- Hangs under a gripping jaw and carries an ultrasonic probe and a small camera, both facing the chain.
- Datum: the jaw's flat underside and its back face. The jaw can be tapped from below.
- The probe's 8 mm steel stem slides toward the chain and back by 20 mm, on an axis 11 mm under the jaw. A nut stops it behind.
- A spring of 13 mm outside diameter pushes the probe out and rests on the holder's front, with 5 to 30 N.
- The camera is a 14 mm cylinder, parallel to the stem and 28 mm to one side. It must be adjustable along its axis.
- Instruments up to 1.5 kg, centred about 50 mm in front.
- Runs in sea water without grease. 4 a year.

The stem has to slide wet and ungreased, so the holder itself is the bearing: acetal runs well on steel and doesn't corrode. It is one milled block, 12 mm along the stem, 63 mm wide and 21 mm high.

The stem's bore is 8.1 mm. The flat front round it is the spring's seat, and the back takes the nut, so no separate bush or washer is needed.

The camera sits in a 14.1 mm bore, with 2.95 mm of wall below it. An M4 screw from the end clamps it at any depth. A 14 mm bore would have no play over the 14 mm camera, which might then not go in or slide.

Two M4 screws go up into the jaw, 13 mm either side of the stem. The instruments' 15 N at 50 mm makes 0.75 N m. With 6 mm from screw to edge that is about 125 N, and with the weight itself 140 N, shared by the two screws.

CAD program (build123d, mm):

```python
"""Probe holder.

x runs from the jaw's back face toward the chain, and y = 0 is the stem's axis.
z = 0 is the middle of the jaw's thickness, so the jaw's underside lies at z = -22.5.
"""

from build123d import *

CLEAR = {2.5: 2.9, 3: 3.4, 4: 4.5, 5: 5.5, 6: 6.6, 8: 9}
JAW_T = 45
HOLDER_T, HOLDER_H, HOLDER_Y, HOLDER_SCREW = 12, 21, (-20, 43), 13
PROBE_Z = -33.5
PROBE_STEM = 8
CAMERA_Y = 28
CAMERA_D = 14
PROBE_BORE = PROBE_STEM + 0.1
CAMERA_BORE = CAMERA_D + 0.1  # the camera slides in it until its screw is tightened
UP = (Align.CENTER, Align.CENTER, Align.MIN)

under = -JAW_T / 2
with BuildPart() as holder:
    with Locations((0, HOLDER_Y[0], under)):
        Box(HOLDER_T, HOLDER_Y[1] - HOLDER_Y[0], HOLDER_H, align=(Align.MIN, Align.MIN, Align.MAX))
    with Locations(Pos(0, 0, PROBE_Z) * Rot(0, 90, 0)):
        Hole(PROBE_BORE / 2)
    with Locations(Pos(0, CAMERA_Y, PROBE_Z) * Rot(0, 90, 0)):
        Hole(CAMERA_BORE / 2)
    with Locations(*[(HOLDER_T / 2, side * HOLDER_SCREW, under) for side in (-1, 1)]):
        Hole(CLEAR[4] / 2)
    with Locations(Pos(HOLDER_T / 2, CAMERA_Y, PROBE_Z) * Rot(-90, 0, 0)):
        Cylinder(4 / 2, HOLDER_H, align=UP, mode=Mode.SUBTRACT)

result = holder.part
```
